The cam of a switch that must snap at a speed the hand cannot slow. Origin: its axis; places at OFF, angles anticlockwise from x.

- It turns 74 degrees anticlockwise on an 8 mm stud. Buffers allow 4 more each way; a fixed 8 mm stud at (0, 22) backs them up.
- Main spring: up to 430 N from (-120, 0), on a pin with a 6.5 mm tail at 30 mm radius, 134 degrees.
- Handle: turns 75 degrees. Its prong, 14 mm wide, lies at y = -22 to -19.5 and must meet the cam after 18 degrees. With stuck contacts it brings 10.5 N m.
- Fork below: turns only 30 degrees, by an 8 mm pin at 38 mm radius, 105 degrees. It must wait until the spring is about to take over.
- Lock tooth, 2.5 mm thick, rises at y = 0 from x = 29.5 outward when the cover opens, and must block the cam. Its bar stands at x = 35.
- Front wall: y = -26.5.
- 1,500 a year, indoors.

What matters here is lost motion, and a flat laser-cut plate gives it cheaply: 2.5 mm S355, zinc plated.

**Spring.** The pin at 134 degrees passes dead centre after 46 of the 74 degrees.

**Handle notch.** It gives the prong 18 degrees one way and 19 the other, 37 in all. Closing, the spring drives the last 28 degrees and runs ahead of the hand. Opening, it has 46 to go, so over the last 9 it must push the handle along. The notch's ends lie parallel to the prong: 10.5 N m at 20.75 mm is 506 N, or 81 MPa on 2.5 x 2.5 mm.

**Fork slot.** It has 74 - 30 = 44 degrees of free travel, so the fork stays still until 2 degrees before dead centre.

**Stop slot.** Its ends meet the second stud 4 degrees beyond each end of the travel.

**Lock notch.** It is 5 mm deep in a 34 mm lobe. The tooth stops the cam within about 2 degrees toward ON; the wider side lets it enter after an overrun.

The model, in build123d:

```python
"""Cam. Free travel in the notch lets the spring outrun the hand; in the outer slot it leaves the fork still till then"""

from math import degrees
from build123d import *

PLATE = 2.5
STUD_D = 8
STUD_HOLE = 8.25
STUD_SLOT = 8.6
PIN_TAIL = 6.5
TAIL_PLAY = 0.15
LENGTH = 430
OVERRUN = 4  # the buffers give so many degrees as they take up a throw
CAM_SWING = 74
FORK_SWING = 30
DEAD_CENTRE = 46  # opening, the cam picks up the fork 16 degrees past it, with 4.3 N m against 2.8 of greased friction
PRONG_LEAD, PRONG_LAG = 18, 19  # the handle's free travel toward ON and OFF; it cannot reach OFF with blades in the jaws
DRIVE_R = 22
PRONG_W = 14
CAM_R = 25
LOBE_R = 34
CRANK_R = 30
STOP_R = 22
PICKUP_R = 38
PICKUP_ANGLE = 105
WEB = 6
CRANK_EYE = 14
CRANK = Vector(CRANK_R, 0).rotate(Axis.Z, 180 - DEAD_CENTRE)
LOCK_TOOTH = 5


def span(x0, x1, y0, y1, mode=Mode.ADD):
    """A rectangle, by its edges."""
    Polygon((x0, y0), (x1, y0), (x1, y1), (x0, y1), align=None, mode=mode)


def holes(d, places, plane=Plane.XY, depth=LENGTH):
    """Round holes that reach both ways from a plane."""
    with Locations(plane), Locations(*places):
        Cylinder(d / 2, 2 * depth, mode=Mode.SUBTRACT)


def arc_slot(r, start, sweep, width, mode=Mode.ADD):
    SlotArc(CenterArc((0, 0), r, start, sweep, mode=Mode.PRIVATE), width, mode=mode)


def free_travel(r, start, sweep):
    """A curved slot whose ends meet a stud, and whose sides stay clear of it."""
    end = degrees((STUD_SLOT - STUD_HOLE) / 2 / r)
    arc_slot(r, start - end, 2 * end - sweep, STUD_SLOT, Mode.SUBTRACT)


with BuildPart() as cam:
    with BuildSketch():
        Circle(CAM_R)
        arc_slot(LOBE_R - WEB, 180 - DEAD_CENTRE, DEAD_CENTRE - 200, 2 * WEB)
        arc_slot(PICKUP_R, PICKUP_ANGLE, FORK_SWING - CAM_SWING, STUD_D + 2 * WEB)
        with Locations(CRANK):
            Circle(CRANK_EYE / 2)
        free_travel(PICKUP_R, PICKUP_ANGLE, CAM_SWING - FORK_SWING)
        free_travel(STOP_R, 90 + OVERRUN, CAM_SWING + 2 * OVERRUN)
        span(LOBE_R - LOCK_TOOTH, LOBE_R + 1, -PLATE, 2 * PLATE, Mode.SUBTRACT)  # for the lock bar's tooth
        with Locations(Rot(Z=-PRONG_LAG), Rot(), Rot(Z=PRONG_LEAD)):
            span(-PRONG_W / 2, PRONG_W / 2, -CAM_R - 1, 2 * PLATE - DRIVE_R, Mode.SUBTRACT)
    extrude(amount=PLATE)
    holes(STUD_HOLE, [(0, 0)])
    holes(PIN_TAIL + TAIL_PLAY, [CRANK])

result = cam.part
```
